This part ties a robot's left arm and its shoulder drive to the chest. From the shoulder axis (x outward from the chest's middle, where a mirrored right cheek meets this one; y back, z up), the shoulder housing bolts on inside x = 66 with four M3 on a 62 mm circle, at 45 degrees to y and z, and two 3 mm pins at z ±31, round a shaft that is 28.6 mm thick where it passes this part; the drive's pinion axis is at y 57, with a 25 mm bearing housing, servo screws M2.5 at y 43 and 71, z -10 and 41, and an outer bridge with 3 mm pins at z ±24 and M3 screws 6 mm beside them. Behind, at y 92, a bracket has M5 nuts at x 14, z -4 and x 26, z 52; 2 mm shelves lie outside z ±64 with M3 screws at x 57, y -24 and 34, a camera plate at y -52 with screws at x 57, z ±18, and a dome with M3 screws at y -38, z ±46 and y 58, z ±54. The arm tilts it with 24 N m; cables enter from behind, below the bracket, near x 36, z -19; 40 a year.

Shoulder, drive, dome, bracket, shelves and camera plate meet here on five sides, and the gear centres must be right. One folded sheet gives all the faces: 3 mm S355, laser-cut, folded to a web, a back flange and three tabs, and zinc-plated.

The pin holes and the 25 mm hole for the bearing housing are reamed in one jig. So the cheek itself sets the 57 mm between shaft and pinion, and the screws only clamp.

Alone, the web would twist under the arm: 24,000 × 54 / (79,000 × 1,100) = 0.015 rad, nearly 1 degree. The tabs at top, bottom and front, screwed to shelves and camera plate, close the chest into a box that resists this.

At the flange about 26 N m arrives on two M5 screws 57 mm apart, so 460 N each, which their clamping friction holds. A 34 mm hole clears the shaft, and a 34 by 20 mm slot in the flange lets the cables in. The M3 threads for tabs and bridge are tapped in the sheet.

CAD program (FreeCAD, mm):

```python
"""Left chest cheek."""

import math
import FreeCAD as App
import Part
from FreeCAD import Vector

SHEET, BEND_R = 3, 3
FRAME_X, FRAME_BACK, FRAME_Z = 66, 92, 66  # from the chest's axis
FRAME_SCREWS = [(14, -4), (26, 52)]
SHELF_T, SHELF_Y, TAB_X, TAB_END = 2, (-36, 86), 50, 44
SHELF_SCREWS = [(57, y) for y in (-24, 34)]
DOME_SCREWS = [(y, s * z) for s in (1, -1) for y, z in ((-38, 46), (58, 54))]
CARRIER_Y, CARRIER_T, CARRIER_SCREWS = -56, 4, [(57, z) for z in (-18, 18)]
CENTRES = 57
BRIDGE_DOWELS = [(0, -24), (0, 24)]
BRIDGE_SCREWS = [(x, y) for x in (-6, 6) for _, y in BRIDGE_DOWELS]
DOWEL_D = 3
LARGE_RECESS = (25, -5.2)
LARGE_HOLES = [(x, y) for x in (-14, 14) for y in (-10, 41)]
J1_PCD = 62
METRIC = {2: (0.4, 2.4, 3.8, 1.5), 2.5: (0.45, 2.9, 4.5, 2), 3: (0.5, 3.4, 5.5, 2.5), 4: (0.7, 4.5, 7, 3), 5: (0.8, 5.5, 8.5, 4), 6: (1, 6.6, 10, 5), 8: (1.25, 9, 13, 6)}
Z = Vector(0, 0, 1)
SIDES = (1, -1)
TURNS = {"x": App.Rotation(Vector(1, 1, 1), 120), "y": App.Rotation(Vector(1, 0, 0), 90), "z": App.Rotation()}


def point(axis, along, u, v):
    """The point at `along` on an axis; u, v are the other two coordinates in the order x, y, z."""
    return Vector(*{"x": (along, u, v), "y": (u, along, v), "z": (u, v, along)}[axis])


def polar(r, angle):
    return r * math.cos(math.radians(angle)), r * math.sin(math.radians(angle))


def circle_of(d, count, start=45):
    return [polar(d / 2, start + 360 * k / count) for k in range(count)]


def outline(corners):
    """A polygon; a square corner with a third number is rounded by it."""
    points = [Vector(c[0], c[1], 0) for c in corners]
    count = len(corners)
    bends = []
    for k, c in enumerate(corners):
        p = points[k]
        if len(c) > 2:
            r = c[2]
            back = (points[k - 1] - p).normalize()
            ahead = (points[(k + 1) % count] - p).normalize()
            middle = p + (back + ahead) * (r * (1 - math.sqrt(0.5)))
            bends.append((p + back * r, middle, p + ahead * r))
        else:
            bends.append((p, None, p))
    edges = []
    for k, (start, middle, end) in enumerate(bends):
        if middle is not None:
            edges.append(Part.Arc(start, middle, end).toShape())
        edges.append(Part.LineSegment(end, bends[(k + 1) % count][0]).toShape())
    return Part.Face(Part.Wire(edges))


def slot(length, width, at):
    """An upright slot."""
    x, y = at
    r, h = width / 2, (length - width) / 2
    a, b = Vector(x + r, y - h, 0), Vector(x + r, y + h, 0)
    c, d = Vector(x - r, y + h, 0), Vector(x - r, y - h, 0)
    return Part.Face(Part.Wire([
        Part.LineSegment(a, b).toShape(),
        Part.Arc(b, Vector(x, y + h + r, 0), c).toShape(),
        Part.LineSegment(c, d).toShape(),
        Part.Arc(d, Vector(x, y - h - r, 0), a).toShape(),
    ]))


def folded(path, t, r):
    """The section of a sheet whose middle follows a path of square bends."""
    p = [Vector(q[0], q[1], 0) for q in path]
    ways = [(b - a).normalize() for a, b in zip(p, p[1:])]
    sides = []
    for s in SIDES:
        left = [Z.cross(w) * (s * t / 2) for w in ways]
        side = [p[0] + left[0]]
        side += [p[k + 1] + left[k] + left[k + 1] for k in range(len(ways) - 1)]
        side.append(p[-1] + left[-1])
        corners = [(q.x, q.y) for q in side]
        for k in range(len(ways) - 1):
            corners[k + 1] += (r if ways[k].cross(ways[k + 1]).z * s > 0 else r + t,)
        sides.append(corners)
    return outline(sides[1] + sides[0][::-1])


def prism(sketch, axis, a, b):
    """Extrudes a sketch along an axis from a to b."""
    sketch.Placement = App.Placement(point(axis, a, 0, 0), TURNS[axis])
    return sketch.extrude(point(axis, b - a, 0, 0))


def both(half):
    return -half, half


def rods(d, axis, a, b, spots=((0, 0),)):
    return [Part.makeCylinder(d / 2, b - a, point(axis, a, *s), point(axis, 1, 0, 0)) for s in spots]


def shifted(spots, u, v):
    return [(a + u, b + v) for a, b in spots]


J1_SERVO_HOLES = [(CENTRES + x, y) for x, y in LARGE_HOLES]
HOUSING_DOWELS = circle_of(J1_PCD, 2, 90)
CHEST_CABLE_WAY = (38, -26)
TAB_Y, TAB_Z = CARRIER_Y + CARRIER_T, FRAME_Z - SHELF_T


def cheek_holes():
    side = ("x", FRAME_X, FRAME_X + SHEET)
    return [*rods(DOWEL_D, *side, HOUSING_DOWELS + shifted(BRIDGE_DOWELS, CENTRES, 0)),  # reamed in one jig, they set the gears' centres; each pair takes a dowel and a diamond pin
            *rods(LARGE_RECESS[0], *side, [(CENTRES, 0)]),  # in the same jig, for the pinion housing
            *rods(METRIC[2.5][1], *side, J1_SERVO_HOLES),
            *rods(METRIC[3][1], *side, DOME_SCREWS),
            *rods(3, *side, shifted(BRIDGE_SCREWS, CENTRES, 0)),
            *rods(3, "y", TAB_Y, TAB_Y + SHEET, CARRIER_SCREWS),
            *rods(3, "z", TAB_Z - SHEET, TAB_Z, SHELF_SCREWS),
            *rods(3, "z", -TAB_Z, SHEET - TAB_Z, SHELF_SCREWS)]


def make_left_chest_cheek():
    """Carries one shoulder. Its tabs take the shelves and the camera carrier, which are screwed on from outside."""
    x, y, z, out = FRAME_X + SHEET / 2, FRAME_BACK - SHEET / 2, TAB_Z - SHEET / 2, FRAME_X + SHEET
    flat = SHEET + BEND_R + 2
    edge = [(100, FRAME_Z), (TAB_END + 4, FRAME_Z, 3), (TAB_END + 4, TAB_Z - flat), (TAB_Y + flat, TAB_Z - flat, 4)]
    cheek = prism(folded([(0.5, y), (x, y), (x, TAB_Y)], SHEET, BEND_R), "z", *both(FRAME_Z))
    cheek = cheek.common(prism(outline(edge + [(c[0], -c[1], *c[2:]) for c in edge[::-1]]), "x", 0, out))
    shelf_tabs = prism(folded([(TAB_X, -z), (x, -z), (x, z), (TAB_X, z)], SHEET, BEND_R), "y", SHELF_Y[0], TAB_END)
    cheek = cheek.fuse(shelf_tabs).removeSplitter()
    carrier_tab = prism(folded([(x, 0), (x, TAB_Y + SHEET / 2), (TAB_X, TAB_Y + SHEET / 2)], SHEET, BEND_R), "z", *both(26))
    cheek = cheek.fuse(carrier_tab).removeSplitter()
    return cheek.cut([
        *rods(34, "x", FRAME_X, out),
        *rods(3.4, "x", FRAME_X, out, circle_of(J1_PCD, 4)),
        *rods(METRIC[5][1], "y", 80, FRAME_BACK, FRAME_SCREWS),
        prism(slot(34, 20, CHEST_CABLE_WAY), "y", 80, FRAME_BACK),
        *cheek_holes(),
    ]).removeSplitter()


result = make_left_chest_cheek()
Part.show(result)
```
